The stator of a small servo motor is a ring of twelve separately wound teeth. Design the sheet that makes up 35 mm of each tooth's length. All sizes are from the motor's axis.

- Outside: an aluminium frame bored to 56 mm is shrunk over the ring, and must still grip by 0.04 mm on the diameter at 100 °C.
- Inside: a rotor 31.3 mm across, with about 0.4 mm of air.
- Beside it: the same tooth at 30° each way. The ring must hold together before the frame goes on.
- One M3 set screw in the frame reaches in to 27 mm from the axis, at the middle of a tooth.
- Winding: 57 turns, 0.6 mm over the enamel, inside 0.2 mm film.
- Flux: 0.25 mWb through these 35 mm, at 200 Hz.
- About 42 million a year.

At this number only a progressive die makes sense, so the sheet is blanked from 0.5 mm M400-50A strip. Seventy sheets make the 35 mm.

The tooth is 4.4 mm wide: 0.25 mWb over 4.4 × 35 mm gives 1.6 T, high but usable. The slot beside it is 7.8 mm high and holds the 57 turns in seven layers. The bore is 32.1 mm, and the shoes leave slots of about 2 mm.

The outside is 56.09 mm. Aluminium grows about 0.05 mm more than steel by 100 °C, so 0.04 mm of grip remains.

On one edge is a round tongue, 1.2 mm wide with a neck just under 1 mm; the other edge has the matching groove. Each tooth thus locks to the next. Two half-sheared dimples, 1 mm across, join sheet to sheet in the die. A 3.4 mm notch in the back, with its floor at 27 mm, takes the set screw, or the winder's chuck.

CAD program (CadQuery, mm):

```python
"""Stator lamination. Two half-sheared dimples interlock it with the next sheet."""

import math
import cadquery as cq

BODY = 60
STATOR_SCREW_L = 3
TEETH = 12
STATOR_D, STATOR_BORE_D, SHRINK_FIT = 56, 32.1, 0.09  # 0.04 of the fit is left at 100 C
LAMINATION_T = 0.5
TOOTH_W, SHOE_Y, YOKE_Y, SLOT_OPENING, SLOT_CORNER_R = 4.4, 17.1, 24.9, 2, 0.3
BACK_NOTCH_W, BACK_NOTCH_Y = 3.4, BODY / 2 - STATOR_SCREW_L
TONGUE_R, TONGUE_AT, TONGUE_OUT = 0.6, 26.9, 0.35  # its centre stands out from the edge, so that it has a neck
DIMPLE_D, DIMPLE_H, DIMPLES = 1, 0.2, [(0, 20), (0, 25)]
SKIRT_X = 4.4


def slope(angle):
    return math.tan(math.radians(angle))


def polar(r, angle):
    return r * math.cos(math.radians(angle)), r * math.sin(math.radians(angle))


HALF_PITCH = 180 / TEETH


def slot_middle(y):
    return y * slope(HALF_PITCH)


def tongue_centre(side, out):
    """A point beside a tooth's edge, so far outside it."""
    (x, y), (dx, dy) = polar(TONGUE_AT, 90 - HALF_PITCH), polar(out, -HALF_PITCH)
    return side * (x + dx), y + dy


def tooth_sheet(setback=0.0):
    """A T with a twelfth of the yoke. A necked tongue on one edge locks in the next tooth's groove, and a notch in its back takes the winder's chuck
    or the frame's set screw. The setback is 0 for this sheet; above 0 it gives the narrower sheets for the tooth's two ends, which have no shoe and leave room for plastic insulation."""
    tip, start = STATOR_BORE_D / 2 * math.sin(math.radians(HALF_PITCH)) - SLOT_OPENING / 2, STATOR_BORE_D / 4
    flank, yoke = TOOTH_W / 2 - setback, YOKE_Y + setback
    slot = [(flank, start), (flank, yoke), (SKIRT_X, yoke), (SKIRT_X, YOKE_Y)] if setback else [(tip, start), (tip, SHOE_Y), (flank, SHOE_Y), (flank, yoke)]
    side = [*slot, (slot_middle(YOKE_Y), YOKE_Y), (slot_middle(BODY), BODY)]
    ring = cq.Workplane("XY").circle((STATOR_D + SHRINK_FIT) / 2).circle(STATOR_BORE_D / 2).extrude(LAMINATION_T)
    notch = (
        cq.Workplane("XY")
        .box(BACK_NOTCH_W, BACK_NOTCH_W, LAMINATION_T, centered=(True, False, False))
        .edges("|Z")
        .fillet(SLOT_CORNER_R)
        .translate((0, BACK_NOTCH_Y, 0))
    )
    tongue = cq.Workplane("XY").pushPoints([tongue_centre(1, TONGUE_OUT)]).circle(TONGUE_R).extrude(LAMINATION_T)
    groove = cq.Workplane("XY").pushPoints([tongue_centre(-1, -TONGUE_OUT)]).circle(TONGUE_R).extrude(LAMINATION_T)
    return (
        cq.Workplane("XY")
        .polyline([*side, *[(-x, y) for x, y in side[::-1]]])
        .close()
        .extrude(LAMINATION_T)
        .intersect(ring)
        .edges("|Z")
        .edges(cq.selectors.BoxSelector((-SKIRT_X - 0.01, 0, -1), (SKIRT_X + 0.01, yoke + 0.01, 1)))
        .fillet(SLOT_CORNER_R)
        .cut(notch)
        .union(tongue)
        .cut(groove)
    )


setback = 0.0

dimples = cq.Workplane("XY").pushPoints(DIMPLES).circle(DIMPLE_D / 2)
lamination = (
    tooth_sheet(setback)
    .union(dimples.extrude(LAMINATION_T + DIMPLE_H))
    .cut(cq.Workplane("XY").pushPoints(DIMPLES).circle(DIMPLE_D / 2).extrude(DIMPLE_H))
)

result = lamination
```
